A stepper motor drives a lead screw straight through itself, and the screw moves a sliding yoke. I need the link on the end of that screw. It has to carry 45 N both ways, stop the screw from turning (about 50 N mm) and put no side load on it.

Take the screw's axis as datum. The screw ends in an M3 stud 7 mm long; a standard M3 nut, 2.4 mm thick, can sit on the motor side. The yoke has a slot across the axis, 3.3 mm thick and 14.8 mm wide, with a half-round bottom and open at the top, 12 mm above the axis. On the motor side the slot narrows to 9.6 mm. The motor, with the link already on it, is lowered into place from above. Lab air, occasional splashes, 20 a year.

A flat tab that floats in the slot does all three jobs. I laser cut it from 3 mm stainless 304, tumble it, tap it M3 in a jig and passivate it. The sheet's thickness leaves 0.3 mm of end play in the 3.3 mm slot.

It is 14 mm wide, so it can shift 0.4 mm each way and the screw takes no side load. The lower half is round like the slot's floor. Above the axis the flanks run straight up to 10 mm, and these bear on the slot's sides to stop the screw turning. The top corners have a 1.5 mm radius.

On the pull the tab bears on the slot's lips, with 2.2 mm of overlap on each side. The M3 thread goes through the full 3 mm, and the nut locks it; together they use 5.4 mm of the 7 mm stud.

CAD program (FreeCAD, mm):

```python
"""Coupling tab. Locked on the end of the motor's screw. It floats in the yoke's T-slot, and its flanks keep the screw from turning"""

import math

import FreeCAD as App
import Part
from FreeCAD import Vector

TAB_W = 14
TAB_TOP = 10
TAB_T = 3

w = TAB_W / 2
r = 1.5  # top corners
m = r * (1 - math.sqrt(0.5))

plan = Part.Wire([
    Part.Arc(Vector(-w, 0, 0), Vector(0, -w, 0), Vector(w, 0, 0)).toShape(),
    Part.LineSegment(Vector(w, 0, 0), Vector(w, TAB_TOP - r, 0)).toShape(),
    Part.Arc(Vector(w, TAB_TOP - r, 0), Vector(w - m, TAB_TOP - m, 0), Vector(w - r, TAB_TOP, 0)).toShape(),
    Part.LineSegment(Vector(w - r, TAB_TOP, 0), Vector(-w + r, TAB_TOP, 0)).toShape(),
    Part.Arc(Vector(-w + r, TAB_TOP, 0), Vector(-w + m, TAB_TOP - m, 0), Vector(-w, TAB_TOP - r, 0)).toShape(),
    Part.LineSegment(Vector(-w, TAB_TOP - r, 0), Vector(-w, 0, 0)).toShape(),
])
tab = Part.Face(plan).extrude(Vector(0, 0, TAB_T))
tab = tab.cut(Part.makeCylinder(3 / 2, TAB_T + 2, Vector(0, 0, -1)))  # M3

result = tab
Part.show(result)
```
